- Holds a servo motor beside a hollow shaft and lets the belt between them be tightened. Two per robot arm, 2,000 a year.
- Datum: the shaft's axis, x toward the motor; distances from the gear's wall.
- Four spacers end 23 mm from the wall, with M4 threads on Ø71 at ±67.5° and ±157.5°.
- The motor's flange must lie 31 mm from the wall, shaft toward it, axis at x = 63.6. It has a 60 mm square flange, a Ø50 pilot and four M4 clearance holes on Ø70 at 45°.
- A cable tube of up to Ø24 turns on the shaft's axis and passes right through.
- In one of the two places, cast metal comes within 7 mm of the axis of a spacer at 67.5°, give or take 1.5.
- Belt pull about 90 N; the motor weighs 0.9 kg. Enclosed and dry.

Spacers at 23 mm and a motor flange at 31 leave exactly 8 mm, so this can be one flat plate. It is laser-cut from 6061, and the mill adds slots and threads. Eight millimetres is also two diameters deep for the motor's M4 threads.

The spacer holes are slots, 7.5 × 4.5 mm, which let the whole plate slide ±1.5 mm to tension the belt. The tube's hole is Ø30, so 1.5 mm stays clear at either end of that slide. The motor's pilot has a Ø50.4 hole.

The outline is a band round the fixing points. Its two ears nearest the motor have a radius of only 5 mm, to pass the cast metal. That leaves little more than 2 mm beside their slots, which I accept at 90 N of belt pull spread over four screws. One shape serves both places.

CAD program (build123d, mm):

```python
"""Bridge. z = 0 is the motor's face, 31 mm from the gear's wall; z runs toward the wall, and the face at z = 8 lies on the spacers."""

import math
from typing import NamedTuple
from build123d import *

LEAD_IN = 0.5
CLAMP_GAP = 0.2  # left open beside a ring or hub that screws must clamp
PITCH = {3: 0.5, 4: 0.7, 5: 0.8, 6: 1, 8: 1.25, 10: 1.5}
CLEAR = {3: 3.4, 4: 4.5, 5: 5.5, 6: 6.6, 8: 9, 10: 11}
GROOVE_WIDE = 2
J1_TUBE = (24, 21.5, 96)
BELT_PITCH = 5
STAGE_TEETH = (25, 30)
STAGE_BELT = 265
SPACER_PCD = 71
BRIDGE_THICK = 8
BRIDGE_EAR_R = 5  # in one of the two places, the ear at 67.5 degrees passes close to cast metal


class Motor(NamedTuple):
    frame: float
    pilot: float
    pcd: float
    screw: int
    shaft: float
    collar: float  # from the flange to the shaft's shoulder
    reach: float  # from the flange to the cap that clamps a hub on the shaft
    key: float
    stator: float
    brake: float
    encoder: float

    @property
    def tip(self):
        return self.reach - CLAMP_GAP


MOTOR_400 = Motor(60, 50, 70, 4, 14, 10, 25, 5, 72, 28, 26)
MOTOR_200 = MOTOR_400._replace(stator=56, brake=0)
PLANES = {"x": (Plane.YZ, 1), "y": (Plane.XZ, -1), "z": (Plane.XY, 1)}  # sketches lie in (y, z), (x, z) and (x, y)
HERE, CENTRE = Location(), [(0, 0)]


def level(axis, at):
    plane, sign = PLANES[axis]
    return plane.offset(sign * at)


def polar(r, angle, centre=(0, 0)):
    return centre[0] + r * math.cos(math.radians(angle)), centre[1] + r * math.sin(math.radians(angle))


def circle_of(count, pcd, start=0, centre=(0, 0)):
    return [polar(pcd / 2, start + 360 * k / count, centre) for k in range(count)]


def discs(d, spots=CENTRE):
    with BuildSketch() as sketch:
        with Locations(*spots):
            Circle(d / 2)
    return sketch.sketch


def outline(*points):
    """A polygon; a third number rounds that corner."""
    with BuildSketch() as sketch:
        Polygon(*[p[:2] for p in points], align=None)
        for u, v, r in (p for p in points if len(p) > 2 and p[2]):
            fillet(sketch.vertices().sort_by_distance((u, v, 0))[0], r)
    face = sketch.sketch.face()
    return Sketch([face if face.normal_at().Z > 0 else -face])


def hull(*circles):
    """The band round circles (u, v, r), which are given anticlockwise."""
    pairs = list(zip(circles, circles[1:] + circles[:1]))
    outward = [math.degrees(math.atan2(b[1] - a[1], b[0] - a[0]) - math.acos((a[2] - b[2]) / math.dist(a[:2], b[:2]))) for a, b in pairs]
    with BuildSketch() as sketch:
        with BuildLine():
            for (a, b), before, angle in zip(pairs, outward[-1:] + outward, outward):
                CenterArc(a[:2], a[2], before, (angle - before) % 360)
                Line(polar(a[2], angle, a), polar(b[2], angle, b))
        make_face()
    return sketch.sketch


def slots(long, wide, spots):
    with BuildSketch() as sketch:
        with Locations(*spots):
            SlotOverall(long, wide)
    return sketch.sketch


def prism(sketch, axis, start, end, draft=0, edge=0):
    """The sketch drawn out from start to end; it narrows by the draft, and its far edge is rounded."""
    with BuildPart() as part:
        extrude(sketch, abs(end - start), dir=(0, 0, 1), taper=draft)
        if edge:
            fillet(part.edges().group_by(Axis.Z)[-1], edge)
    solid = part.part if (end - start) * PLANES[axis][1] > 0 else part.part.mirror(Plane.XY)
    return level(axis, start) * solid


def pad(sketch, axis, start, end, draft=0, edge=0, frame=HERE, mode=Mode.ADD):
    add(frame * prism(sketch, axis, start, end, draft, edge), mode=mode)


def pocket(sketch, axis, start, end, draft=0, edge=0, frame=HERE):
    pad(sketch, axis, start, end, draft, edge, frame, Mode.SUBTRACT)


def broken(section):
    """A turned section (r, z) with its chamfers drawn out; a third number is that corner's chamfer."""
    points = []
    for before, p, after in zip(section[-1:] + section, section, section[1:] + section[:1]):
        for q in (before, after) if len(p) > 2 else ():
            share = p[2] / math.dist(p[:2], q[:2])
            points.append((p[0] + (q[0] - p[0]) * share, p[1] + (q[1] - p[1]) * share))
        points += [p] if len(p) == 2 else []
    return points


def turned(section):
    with BuildPart() as part:
        revolve(Plane.XZ * outline(*broken(section)), Axis.Z)
    return part.part


def tube(bore, d, low, high, edge=0):
    return [(r / 2, z, edge) if edge and r else (r / 2, z) for r, z in ((bore, low), (d, low), (d, high), (bore, high))]


class Holes(NamedTuple):
    """Like holes along an axis, from mouth to floor. Kinds: drilled, flat, tapped, reamed, seat (bored, with a lead-in), groove."""
    axis: str
    mouth: float
    floor: float
    spots: list
    d: float
    kind: str = "drilled"
    through: bool = False
    sink: float = 0
    over: float = 0  # metal that stands above the mouth
    frame: Location = HERE

    @property
    def depth(self):
        return abs(self.mouth - self.floor)

    @property
    def way(self):
        return ((self.frame * Pos(*(math.copysign(a == self.axis, self.mouth - self.floor) for a in "xyz"))).position - self.frame.position)

    def places(self, lift=0):
        """One place a hole, with z out of it."""
        plane = level(self.axis, self.mouth)
        return [Plane((self.frame * Pos(plane.from_local_coords(spot))).position + self.way * lift, z_dir=self.way).location for spot in self.spots]

    @property
    def drilled(self):
        """The drill's diameter and the depth of its full diameter."""
        d, more = {"tapped": (self.d - PITCH.get(self.d, 0), 1.6 * PITCH.get(self.d, 0)), "reamed": (self.d - 0.2, 1)}.get(self.kind, (self.d, 0))
        return d, self.depth + (0 if self.through else more)

    @property
    def section(self):
        r, (core, deep) = self.d / 2, self.drilled
        if self.kind == "groove":
            return tube(self.d - GROOVE_WIDE, self.d + GROOVE_WIDE, -self.depth, 0)
        rim = self.sink / 2 if self.sink else r + LEAD_IN * (self.kind == "seat")
        mouth = [(rim, self.over + 0.01), (rim, 0), (r, r - rim)] if rim > r else [(r, self.over + 0.01)]
        step = [(core / 2, -self.depth), (core / 2, -deep)] if deep > self.depth else []
        point = 0 if self.through or self.kind in ("flat", "seat") else core / 2 * math.tan(math.radians(20))
        return [(0, self.over + 0.01), *mouth, (r, -self.depth), *step, (0, -deep - point)]


class Recess(NamedTuple):
    """A milled pocket or window."""
    axis: str
    mouth: float
    floor: float
    sketch: Sketch
    through: bool = False
    frame: Location = HERE


def machine(cuts):
    for cut in cuts.values():
        if isinstance(cut, Recess):
            pocket(cut.sketch, cut.axis, cut.mouth, cut.floor, frame=cut.frame)
        else:
            tool = turned(cut.section)
            add([place * tool for place in cut.places()], mode=Mode.SUBTRACT)


def pitch_r(teeth):
    return teeth * BELT_PITCH / math.tau


def centres(belt, small, large):
    """The distance of two pulleys in a belt of that length."""
    half = (belt - (small + large) * BELT_PITCH / 2) / 4
    return half + math.sqrt(half ** 2 - (pitch_r(large) - pitch_r(small)) ** 2 / 2)


STAGE_CENTRES = centres(STAGE_BELT, *STAGE_TEETH)
SPACER_ANGLES = (67.5, 157.5, -157.5, -67.5)
STAGE_SPOTS = [polar(SPACER_PCD / 2, angle) for angle in SPACER_ANGLES]


def motor_spots(motor, centre=(0, 0)):
    return circle_of(4, motor.pcd, 45, centre)


class Flat(NamedTuple):
    sketch: Sketch
    thick: float
    cuts: dict = {}


def tapped(thick, spots, screw):
    return Holes("z", thick, 0, spots, screw, "tapped", True)


BRIDGE = Flat(hull((STAGE_CENTRES + 24, -24, 7), (STAGE_CENTRES + 24, 24, 7), (*STAGE_SPOTS[0], BRIDGE_EAR_R), (*STAGE_SPOTS[1], 8), (*STAGE_SPOTS[2], 8), (*STAGE_SPOTS[3], BRIDGE_EAR_R))
              - discs(MOTOR_200.pilot + 0.4, [(STAGE_CENTRES, 0)]) - discs(J1_TUBE[0] + 6),
              BRIDGE_THICK, {"motor threads": tapped(BRIDGE_THICK, motor_spots(MOTOR_200, (STAGE_CENTRES, 0)), MOTOR_200.screw),
                             "tensioning slots": Recess("z", BRIDGE_THICK, -0.3, slots(CLEAR[4] + 3, CLEAR[4], STAGE_SPOTS), True)})
flat = BRIDGE

with BuildPart() as part:
    extrude(flat.sketch, flat.thick, dir=(0, 0, 1))
    machine(flat.cuts)

result = part.part
```
